This part holds the front end of an air cylinder above a sheet deck. Datum: the cylinder's axis, 60 mm above the deck.

- Cylinder face: four M8 threads, 14.5 deep, on a 56 mm square; a centring collar 39.9 mm in diameter and 15 long, with the rod inside it.
- To one side, 43.5 from the axis: a hand-turned screw's 7.95 mm journal, 32 below the axis, and a fixed 8 mm rod, 17 below. The rod must neither turn nor slide.
- Deck: two 6.6 mm holes, 30 either side of the axis, reached from below through 4 mm of sheet.

The cylinder thrusts with up to 1870 N. A second mount 387 mm behind shares the tilting. A nut on the rod comes to within 25 mm of the cylinder's face. The next cylinder's axis is 160 mm away. Expect splashes, no food contact. 600 a year.

I mill this from 16 mm 6061 flat bar and anodise it. Sixteen millimetres covers the whole 15 mm collar and stays inside the 25 mm. The plate is 106 wide, which leaves 5.5 mm outside the journal's hole.

A 40 mm bore centres the collar, so the four screws only clamp. Their counterbores are 9 deep and leave 7 mm under the heads; an M8 x 20 then has 13 mm of thread in the cylinder. The journal runs in a reamed 8 mm hole. The rod's hole is 8.2, with an M5 thread from the edge for a set screw that locks it.

Two M6 threads, 14 deep, enter the foot from below. The thrust tilts the pair of mounts with 1870 x 60 / 387 = 290 N of lift, little for two M6. Even if this plate took all the thrust as a cantilever, the section through the tapped holes would see about 25 MPa.

The model, in CadQuery:

```python
"""Front plate of the air cylinder, which lies toward +z; its axis is x = y = 0, and y is up."""

import cadquery as cq

PITCH = {2.5: 0.45, 3: 0.5, 4: 0.7, 5: 0.8, 6: 1, 8: 1.25, 10: 1.5, 12: 1.75}
CLEAR = {3: 3.4, 4: 4.5, 5: 5.5, 6: 6.6, 8: 9}
RISE = 60
BOLT_Y = 30
PLATE_T = 16
PLATE_W, PLATE_TOP, COLLAR_HOLE = 106, 38, 40
DRIVE_SINK = (14, 9)
TIE_PITCH = 56
LEAD_AT = (-43.5, -32)
GUIDE_AT = (-43.5, -17)
GUIDE_HOLE = 8.2
DECK_TAP = (6, 14, 17)


def deck_taps(body):
    """Blind tapped holes, up from the bottom edge."""
    d, thread, depth = DECK_TAP
    points = [(-BOLT_Y, 0), (BOLT_Y, 0)]
    return (
        body.faces("<Y")
        .workplane(origin=(0, -RISE, 0))
        .pushPoints(points)
        .hole(d, thread)
        .pushPoints(points)
        .hole(d - PITCH[d], depth)
    )


plate = (
    cq.Workplane("XY", origin=(0, -RISE, 0))
    .box(PLATE_W, RISE + PLATE_TOP, PLATE_T, centered=(True, False, True))
    .faces("<Z")
    .workplane(origin=(0, 0, 0))
    .rarray(TIE_PITCH, TIE_PITCH, 2, 2)
    .cboreHole(CLEAR[8], *DRIVE_SINK)
    .faces(">Z")
    .workplane(origin=(0, 0, 0))
    .hole(COLLAR_HOLE)
    .pushPoints([LEAD_AT])
    .hole(8)  # reamed
    .pushPoints([GUIDE_AT])
    .hole(GUIDE_HOLE)
    .faces("<X")
    .workplane(origin=(0, GUIDE_AT[1], 0))
    .hole(5, PLATE_W / 2 + GUIDE_AT[0])  # M5
)

result = deck_taps(plate)
```
